On both sides of the crimper's two rolls, wet spin finish tries to creep along the shaft into a greased needle bearing. A rubber seal outside the housing stops most of it. This ring has to hold back the rest without touching the shaft.

The shaft is 48 mm in diameter and turns at 530 rpm. Its surface must not be scored if the two ever rub. Counted from the floor of the housing bore, the bearing's outer ring begins at 9 mm. The bore is 62 mm across, and its floor has a 50 mm opening for the shaft. Touch the bearing only outside 56 mm diameter, because its own seal lies further in.

The ring stands still and carries no working load. We need 160 a year.

The ring fills the 9 mm between the floor and the bearing, so the bearing shuts it in and it needs no fastening. I turn it from hollow bar in bronze CuSn12. Bronze doesn't rust in the finish, and in a rub it wears before the shaft does.

- **Gap:** the bore is 48.4 mm, which leaves 0.2 mm around the shaft.
- **Grooves:** three grooves in the bore, each 1.5 mm wide and 2 mm deep, widen that gap to 2.2 mm. Liquid creeping through has to cross each of them.
- **Outside:** 61.96 mm slides into the 62 mm bore by hand. A 0.5 mm chamfer leads it in.
- **Bearing end:** a recess 56 mm across and 1 mm deep keeps the ring off the bearing's seal, so it touches only the outer ring.

The model, in CadQuery:

```python
"""Labyrinth ring."""

import cadquery as cq

RUN = 0.04
LABYRINTH_AT = 41
NEEDLE_AT = 50
NEEDLE_RACE = 48
NEEDLE_D = 62
RING_BORE = 56
LABYRINTH_BORE, LABYRINTH_GROOVES, LABYRINTH_GROOVE = NEEDLE_RACE + 0.4, (1, 3.3, 5.6), (1.5, 2)  # width and depth

width, bore, (groove_w, depth) = NEEDLE_AT - LABYRINTH_AT, LABYRINTH_BORE, LABYRINTH_GROOVE
labyrinth = (
    cq.Workplane("XY")
    .circle((NEEDLE_D - RUN) / 2)
    .extrude(width)
    .faces("<Z")
    .edges()
    .chamfer(0.5)
    .faces(">Z")
    .workplane()
    .cboreHole(bore, RING_BORE, 1)
)
for z in LABYRINTH_GROOVES:
    groove = cq.Workplane("XY", origin=(0, 0, z)).circle(bore / 2 + depth).extrude(groove_w)
    labyrinth = labyrinth.cut(groove)

result = labyrinth
```
